This part holds the driven front wheel of a ride-on sweeper from one side. Take the wheel's axle as datum, 150 mm above the floor.

The tyre is 300 mm across, and its side is 51 mm from the wheel's middle. A wheel gearbox bolts to the leg's wheel side, 62 mm from the middle, and its motor to the other side. Both have 172 mm flanges and 59.98 mm spigots 4 mm long. Six M8 screws on a 154 mm circle (the first level with the axle) go through the motor's flange and the leg into the gearbox's threads. The motor's sun gear must run true to the gearbox within 0.05 mm.

The leg's upper end meets the underside of a horizontal steel plate 160 mm above the axle. From 86 mm up, gussets stand against its edges, 120 mm apart. Loads at the floor are 5 kN upward, 2 kN sideways and 2.9 kN of drive. Keep 55 mm of ground clearance. Yearly need: 1,200.

The wheel hangs beside the leg, so bending across the plate sets its thickness. The vertical load gives 5 kN × 70 mm = 350 N m and the side load 2 kN × 310 mm = 620 N m. On the 120 × 15.88 mm top section that makes 970,000 / 5,043 = 192 MPa, and the drive adds about 24, even without help from the gussets. S235 would leave little margin, so it is S355 plate, laser-cut.

The lower end is 184 mm wide, which covers the 172 mm flanges and leaves at least 9 mm outside the 9 mm screw holes. It narrows to 120 mm below the gussets' feet. The bottom is rounded and ends 86 mm under the axle, 64 mm above the floor.

A 60 mm hole runs right through and takes both spigots, so one bore centres motor and gearbox on each other. It is finished to H7 after welding, because the weld would pull it out of true.

The model, in CadQuery:

```python
"""Carrier leg, drawn lying flat. Its pilot is bored after welding.

The origin is on the axle, in the face toward the wheel; y points up and z away from the wheel.
"""

import math
import cadquery as cq


def polar(length, angle):
    return length * math.cos(math.radians(angle)), length * math.sin(math.radians(angle))


def ring(diameter, count, start=0):
    """Points on a pitch circle."""
    return [polar(diameter / 2, start + 360 * k / count) for k in range(count)]


PLATE = 4.76
HEAVY = 6.35
THICK = 9.53
CLEAR = {3: 3.4, 4: 4.5, 5: 5.5, 6: 6.6, 8: 9, 10: 11, 12: 13.5}  # clearance holes
TYRE_D = 300
AXLE_Z = TYRE_D / 2
FLOOR_Z = 380
UNDER_Z = FLOOR_Z - HEAVY
SLEW_H = 22
SLEW_STEP = 2
SLEW_Z = UNDER_Z - SLEW_H - SLEW_STEP
CARRIER_T = 15.88
CARRIER_TOP = SLEW_Z - 2 * THICK - PLATE
LEG_HALF = 60
DRIVE_FLANGE = 172
DRIVE_BOLTS = ring(154, 6)
DRIVE_PILOT = 60

top, half = CARRIER_TOP - CARRIER_T - AXLE_Z, DRIVE_FLANGE / 2
side = [(half + 6, -half), (half + 6, 34), (LEG_HALF, 74), (LEG_HALF, top)]

leg = (
    cq.Workplane("XY")
    .polyline(side + [(-x, y) for x, y in reversed(side)])
    .close()
    .extrude(CARRIER_T)
)
for y, radius in [(-half, half - 6), (34, 40), (74, 20)]:
    leg = leg.edges("|Z").filter(lambda e: abs(e.Center().y - y) < 0.01).fillet(radius)

leg = (
    leg.faces(">Z")
    .workplane(origin=(0, 0, 0))
    .hole(DRIVE_PILOT)
    .pushPoints(DRIVE_BOLTS)
    .hole(CLEAR[8])
)

result = leg
```
